Two gas struts hold up the armoured engine cover of a tracked vehicle. Each strut's upper end needs an anchor under the cover.

- Distances are from the vehicle's centre plane, and heights from the strut's pin. The cover's underside is 29 mm above the pin.
- That underside is flat out to 410 mm. Beyond, it curves down with a 32 mm inside radius to a side wall at 442 mm.
- The strut's eye is centred at 398 mm. Its shoulder screw, put in from the middle of the vehicle, seats against this part at 406 mm and ends in an M8 thread 13 mm long.
- The strut pushes with 2,000 N, up to 34° from square to the cover as this opens.
- Engine heat, oil and dust. 80 a year, one shape for both sides.

The screw's seat at 406 mm and the start of the bend at 410 mm leave little flat to weld to. An 8 mm plate reaches 414 mm, so its outer edge stands 4 mm into the bend. Its top edge is cut to touch there, which leaves a root gap of 0.25 mm at the inner edge for the weld to fill.

Eight millimetres also gives the M8 thread one diameter of steel.

The strut pushes 12 mm off the plate's middle, so the root bends sideways: 2,000 x 12 N mm over a root 60 mm long gives about 37 MPa. That is why the lug widens from a rounded nose to 60 mm at the cover. S355, laser-cut, then drilled and tapped, welded and painted. It is symmetrical, so one part serves both sides.

The model, in CadQuery:

```python
"""Deck strut lug. The origin lies on the pin's axis in the plate's middle plane, 410 mm from the vehicle's centre plane; z points up to the cover."""

from math import sqrt
import cadquery as cq

ORIGIN = (0, 0)
ARMOUR = 8
FOLD_R = 4 * ARMOUR
TUB_Y = 450
DECK_Z = 1322
DECK_STRUT_HEAD = (-1200, 1285)
STRUT_Y = 398
STRUT_LUG_T = 8
STRUT_LUG_Y = STRUT_Y + 8 + STRUT_LUG_T / 2

roof = DECK_Z - ARMOUR - DECK_STRUT_HEAD[1]

in_bend = STRUT_LUG_Y + STRUT_LUG_T / 2 - (TUB_Y - ARMOUR - FOLD_R)
top = roof - FOLD_R + sqrt(FOLD_R**2 - in_bend**2)

result = (
    cq.Workplane("XZ")
    .polyline([(-30, top), (-14, -16), (14, -16), (30, top)])
    .close()
    .moveTo(*ORIGIN)
    .circle(8 / 2)
    .extrude(STRUT_LUG_T / 2, both=True)
    .edges("|Y")
    .edges("<Z")
    .fillet(12)
)
```
